This screw clamps one wire in a board terminal. It drives a thin leaf down onto the wire, inside a round cross hole. Heights are from the board's top face.

- Thread: M2.5 × 0.45 in a brass block, from 4.7 to 7.4.
- Cross hole: 2.6 mm diameter, axis at 3.4, floor at 2.1.
- Leaf: 0.08 mm thick, 1.6 wide, with its top at 4.2 when open. It must be able to go down to 2.9 or lower, to grip a solid wire 0.8 mm across.
- Housing: a well tapering from 3.9 to 3.8 mm, closed by a lip of 3.4 mm bore at 12.0. The screw is fitted before the lip is formed and must stay below it.
- Tightening: 0.4 N m with a flat-bladed driver, many times over.
- Dry cabinet air with occasional condensation.
- Needed: 120,000 a year.

The cross hole decides the point. A full 2.5 mm end would jam against the hole's curve at a height of 3.04, leaving 0.86 mm under the leaf, and miss the 0.8 mm wire. So the first 0.9 mm is a 1.8 mm dog with a 0.15 chamfer, which can follow the leaf to 2.46, where the leaf's edges meet the hole.

The whole screw is 7.7 mm long: 6 to the head and 1.7 of head. From the open leaf at 4.2 it ends at 11.9, 0.1 below the lip. Fully down, the head is still about 1 mm above the block. The head is 3.7 mm wide, so it runs free in the well but can't pass the 3.4 lip. Its slot is 0.7 × 0.8 deep.

At 0.4 N m the 1.95 mm thread core sees about 275 MPa of torsion and 270 MPa of thrust, 550 MPa combined. Class 9.8 yields at 720, so I use 23MnB4, headed, rolled and hardened. Zinc plating resists the condensation.

CAD program (FreeCAD, mm):

```python
"""Terminal screw, point down. Z = 0 is its tip, which is 4.2 above the board's top face when the clamp is open."""

import FreeCAD as App
import Part
from FreeCAD import Vector

WELL_D = 3.9
HEAD_D, HEAD_H, HEAD_CHAMFER, SLOT_W, SLOT_DEPTH = 3.7, 1.7, 0.1, 0.7, 0.8
SCREW_D = 2.5
SCREW_L = 6
DOG_D, DOG_L, DOG_CHAMFER = 1.8, 0.9, 0.15  # the point takes the leaf to 0.3 over the floor of the cross hole

dog = Part.makeCylinder(DOG_D / 2, DOG_L)
dog = dog.makeChamfer(DOG_CHAMFER, [e for e in dog.Edges if e.CenterOfMass.z < 0.01])

shank = Part.makeCylinder(SCREW_D / 2, SCREW_L - DOG_L, Vector(0, 0, DOG_L))

head = Part.makeCylinder(HEAD_D / 2, HEAD_H, Vector(0, 0, SCREW_L))
head = head.makeChamfer(HEAD_CHAMFER, [e for e in head.Edges if e.CenterOfMass.z > SCREW_L + HEAD_H - 0.01])

slot = Part.makeBox(WELL_D, SLOT_W, SLOT_DEPTH, Vector(-WELL_D / 2, -SLOT_W / 2, SCREW_L + HEAD_H - SLOT_DEPTH))

screw = dog.multiFuse([shank, head]).removeSplitter().cut(slot)

result = screw
Part.show(result)
```
